Cables rise through the turning base joint of a robot, in the middle of an oil-filled gear chamber. This fixed part keeps cables and oil apart. Heights are from the underside of the base's floor, on the joint's axis.

- Floor: bore 90 H7 from 0 to 24 mm; it must be oil-tight there.
- Free room 130 mm across from 24 to 32 mm.
- A hollow gear shaft, 96 mm bore, turns round the part at 1,280 rpm from 32 to 183 mm.
- A lip seal for a 90 mm shaft sits at 216 to 228 mm and turns with the column at 128°/s. It is pushed on from above.
- Oil stands at 183 mm.
- A cable bundle about 30 mm across twists ±185° inside.
- 1,000 a year.

Two neighbours set the outside: the seal wants 90 mm, and that leaves 3 mm all round inside the gear shaft. The part is turned from C45 tube with a 78 mm bore, which gives the cables room and leaves a 6 mm wall.

The foot is 90.1 mm across, a 0.1 mm press fit over 24 mm that also holds the oil. A collar, 98 mm across and 5 mm high, stops it on the floor and stays 3 mm below the gear shaft. The seal's track is induction-hardened and ground against wear. Above it the end narrows by 3 mm a side over 9 mm, so the lip opens without damage; this cone begins 2 mm above the seal. The lower mouth flares by 3 mm a side to spare the cables.

The part in OpenSCAD (millimetres):

```openscad
// A1 guide tube. z is up from the face that the base stands on; the underside of the base's floor, where the tube starts, is at z = 302.

$fn = 180;

LEAD_IN = 0.6;  // chamfer on seats, spigots and shaft ends
BASE_TOP = 330;
BASE_UNDER = 302;
A1_OUTPUT = BASE_TOP - 4;
A1_COLLAR_TOP = A1_OUTPUT + 5;
A1_TUBE_END = 541;
A1_SEAT_R = 90.1 / 2;
A1_COLLAR_R = 98 / 2;
A1_TUBE_R = 90 / 2;
A1_BORE_R = 78 / 2;
// across and along: the cone that opens the seal's lip, and the mouth at a guide tube's other end
SEAL_LEAD = [3, 9];
CABLE_FLARE = [3, 8];

// Outside and inside of the tube, as (radius, z)
module tube_profile() {
    outside = [
        [A1_SEAT_R - LEAD_IN, BASE_UNDER],
        [A1_SEAT_R, BASE_UNDER + LEAD_IN],
        [A1_SEAT_R, A1_OUTPUT],
        [A1_COLLAR_R - LEAD_IN, A1_OUTPUT],
        [A1_COLLAR_R, A1_OUTPUT + LEAD_IN],
        [A1_COLLAR_R, A1_COLLAR_TOP - LEAD_IN],
        [A1_COLLAR_R - LEAD_IN, A1_COLLAR_TOP],
        [A1_TUBE_R, A1_COLLAR_TOP],
        [A1_TUBE_R, A1_TUBE_END - SEAL_LEAD[1]],
        [A1_TUBE_R - SEAL_LEAD[0], A1_TUBE_END]
    ];
    inside = [
        [A1_BORE_R + LEAD_IN, A1_TUBE_END],
        [A1_BORE_R, A1_TUBE_END - LEAD_IN],
        [A1_BORE_R, BASE_UNDER + CABLE_FLARE[1]],
        [A1_BORE_R + CABLE_FLARE[0], BASE_UNDER]
    ];
    polygon(concat(outside, inside));
}

rotate_extrude() tube_profile();
```
